Removable outer wall of a track unit. Places are (lengthwise from the chassis middle, height above ground), mm.
- Twelve cross bars with M10 threads end on its inner face: (-365, 200), (-285, 200), (-205, 145), (-125, 145), (65, 145), (145, 145), (195, 200), (275, 200), (195, 285), (275, 285), (-85, 290), (-5, 290).
- A square flange bearing at (471, 192), four M10 on a 70 square, takes up to 6.4 kN. A 32 mm sleeve on its shaft must pass through.
- A gearbox support with a 40 x 10 tenon is fixed at (334, 399).
- An oval bearing unit, bolts 99 apart vertically, slides 28 mm lengthwise about (334, 484).
- Two guard pillars with 10 mm pilots: (384, 396), (428, 294).
- The deck's top is at 430; a box stands on it from -420 to 80.
- Five lugs are welded to its inner face, under the deck; the outer screws of the gantry's feet and of the box go into them.
- The idler's axle, with an M16 nut on it, sticks out under its front end at height 246 and slides lengthwise from -534 to -480.
- It draws off sideways for track changes. Mud. 100 a year.

Everything here is a place in one plane, so the part is a flat laser-cut plate, and the cut sets all the positions together. That matters most for the tenon slot and the bearing holes, which fix the gearbox's height over the drive shaft.

I take 4 mm S235. If the bearing's four M10 bolts carry 6.4 kN in shear, they press on the holes with 6,400 / (4 x 10 x 4) = 40 MPa.

The lower edge runs at 178 mm and rises to 280 at both ends; at the front it passes 20 mm above the idler's nut. It dips to 115 in two tabs round the low cross bars and to 136 round the bearing; elsewhere it stays up, so mud can fall out. The 42 mm shaft hole lets the sleeve through when the plate is drawn off. At the top a notch follows the oval bearing's outline over its whole slide, with 2 mm to spare. The pilot holes are 10.4 mm, to locate the pillars for welding.

The part in CadQuery (millimetres):

```python
"""Outer side plate. It unbolts and draws off outward, with its lugs, bearer and flange unit; track and wheels then come off that side."""

import math
import cadquery as cq

TUBE = 40
GANTRY_L = 1000
DECK_Z = 430
FOOT = 110
POST_Y = (GANTRY_L - TUBE) / 2
CLEAR = {3: 3.4, 4: 4.5, 5: 5.5, 6: 6.6, 8: 9, 10: 11, 12: 13.5}
TRACK_PITCH = 60
BELT_T = 12
CORD = 6
LUG_H = 14
TRACK_T = BELT_T + LUG_H
TEETH = 18
SPROCKET_R = TEETH * TRACK_PITCH / (2 * math.pi) - CORD
SPROCKET = (471, SPROCKET_R + TRACK_T)
UCF_BOLTS = 70
OVAL_W = 68
OVAL_EAR = 31
OVAL_BOLTS = 99
PLATE_T = 4
HOUSING_END, NOSE = 575, 14
NOSE_Z, SKIRT_Z, TAB_Z, SKIRT_FROM = 280, 178, 115, -440
BOLT_PAIR = 80
BAR_PAIRS = [(-325, 200), (-165, 145), (105, 145), (235, 200), (235, 285), (-45, 290)]
BARS = [(y + s * BOLT_PAIR / 2, z) for y, z in BAR_PAIRS for s in (-1, 1)]
TAB_HALF, LOBE_HALF, SHAFT_HOLE = 70, 56, 42
CHEEK_FROM, CHEEK_H = 150, 6  # the side plates stand above the deck beside motor and gearbox
WELD_PLAY = 0.4
CHAIN_PITCH, CHAIN_LINKS, SMALL_TEETH, LARGE_TEETH = 15.875, 58, 12, 23
SMALL_R, LARGE_R = (CHAIN_PITCH / 2 / math.sin(math.pi / n) for n in (SMALL_TEETH, LARGE_TEETH))
CHAIN_C = CHAIN_PITCH * (CHAIN_LINKS - (SMALL_TEETH + LARGE_TEETH) / 2) / 2
for _ in range(5):
    CHAIN_LEAN = math.asin((SMALL_R - LARGE_R) / CHAIN_C)
    CHAIN_RUN = (CHAIN_LINKS - (SMALL_TEETH + LARGE_TEETH) / 2 - (SMALL_TEETH - LARGE_TEETH) * CHAIN_LEAN / math.pi) / 2
    CHAIN_C = CHAIN_RUN * CHAIN_PITCH / math.cos(CHAIN_LEAN)
CASE_BELOW = 72
MOUNT_T = 8
MOUNT_BACK, MOUNT_FORWARD = 8, 20  # from where a new chain is taut: back, the centres close by 3.2; forward, they part by 8.7, for 1.9% of wear
MOUNT_SLIDE = MOUNT_BACK + MOUNT_FORWARD
WELL_DEEP = 26
WELL_END = POST_Y - FOOT / 2
BEARER_T = 10
TENON_L = 40
TENON_PLAY = 0.2
OVAL_PLAY = 2
MOUNT_Z = DECK_Z - WELL_DEEP
OUTPUT_Z = MOUNT_Z + MOUNT_T + CASE_BELOW
OUTPUT = (SPROCKET[0] - math.sqrt(CHAIN_C ** 2 - (OUTPUT_Z - SPROCKET[1]) ** 2), OUTPUT_Z)
SLIDE_Y = OUTPUT[0] + (MOUNT_BACK - MOUNT_FORWARD) / 2  # the middle of the gearbox's travel
GUARD_PILOT = 10
GUARD_TOP = (341, 498)  # the centre of its upper end; the lower one is on the drive shaft
GUARD_POSTS = [tuple(a + (b - a) * k for a, b in zip(GUARD_TOP, SPROCKET)) for k in (1 / 3, 2 / 3)]


def rounded(*points):
    """A plate through corners (x, y) or (x, y, radius)."""
    body = cq.Workplane("XY").polyline([p[:2] for p in points]).close().extrude(PLATE_T)
    for x, y, radius in (p for p in points if len(p) == 3):
        corner = cq.selectors.NearestToPointSelector((x, y, PLATE_T / 2))
        body = body.edges("|Z").edges(corner).fillet(radius)
    return body


def grid(centre, spacing):
    return [(centre[0] + a * spacing[0] / 2, centre[1] + b * spacing[1] / 2) for a in (-1, 1) for b in (-1, 1)]


def oval(play=0, slide=0):
    """The outline of an oval flange unit with its bolts on the y axis, grown by play and swept along x."""
    waist, ear, lean = OVAL_W / 2 + play, OVAL_EAR / 2 + play, math.asin((OVAL_W - OVAL_EAR) / OVAL_BOLTS)
    top, flat = OVAL_BOLTS / 2 + ear, slide / 2 + ear * math.tan(math.pi / 4 - lean / 2)
    end = [(flat, top, ear), (-flat, top, ear)] if slide else [(0, OVAL_BOLTS / 2 + ear / math.sin(lean), ear)]
    half = [(slide / 2 + waist / math.cos(lean), 0, waist), *end]
    return rounded(*half, *[(-x, -y, r) for x, y, r in half])


def make_side_plate():
    """The outline and holes that this plate shares with the unit's inner wall, which is welded to the deck."""
    y, z = SPROCKET
    tabs = [p for mid, _ in BAR_PAIRS[1:3] for p in ((mid - TAB_HALF, SKIRT_Z, 8), (mid - TAB_HALF, TAB_Z, 12), (mid + TAB_HALF, TAB_Z, 25), (mid + TAB_HALF + 10, SKIRT_Z, 12))]
    lobe = [(y - LOBE_HALF, SKIRT_Z, 8), (y - LOBE_HALF, z - LOBE_HALF, 20), (y + LOBE_HALF, z - LOBE_HALF, 20), (y + LOBE_HALF, SKIRT_Z, 30), (HOUSING_END, NOSE_Z, 30)]
    cheek = [(WELL_END + CHEEK_H, DECK_Z), (WELL_END, DECK_Z + CHEEK_H, 3), (CHEEK_FROM, DECK_Z + CHEEK_H, 3), (CHEEK_FROM - CHEEK_H, DECK_Z)]
    return (
        rounded((NOSE - HOUSING_END, DECK_Z), (-HOUSING_END, DECK_Z - NOSE, 10), (-HOUSING_END, NOSE_Z, 22), (SKIRT_FROM, NOSE_Z, 6), (SKIRT_FROM, SKIRT_Z, 35),
                *tabs, *lobe, (HOUSING_END, DECK_Z - NOSE, 10), (HOUSING_END - NOSE, DECK_Z), *cheek)
        .pushPoints([SPROCKET])
        .circle(SHAFT_HOLE / 2)
        .cutBlind(PLATE_T)
        .pushPoints([*BARS, *grid(SPROCKET, (UCF_BOLTS, UCF_BOLTS))])
        .circle(CLEAR[10] / 2)
        .cutBlind(PLATE_T)
        .pushPoints([(SLIDE_Y, MOUNT_Z - BEARER_T / 2)])
        .rect(TENON_L + TENON_PLAY, BEARER_T + TENON_PLAY)  # sets the bearer's height over the drive shaft; welded shut and ground
        .cutBlind(PLATE_T)
    )


# behind the chain guard
result = (
    make_side_plate()
    .pushPoints(GUARD_POSTS)
    .circle((GUARD_PILOT + WELD_PLAY) / 2)
    .cutBlind(PLATE_T)
    .cut(oval(OVAL_PLAY, MOUNT_SLIDE).translate((SLIDE_Y, OUTPUT_Z, 0)))
)
```
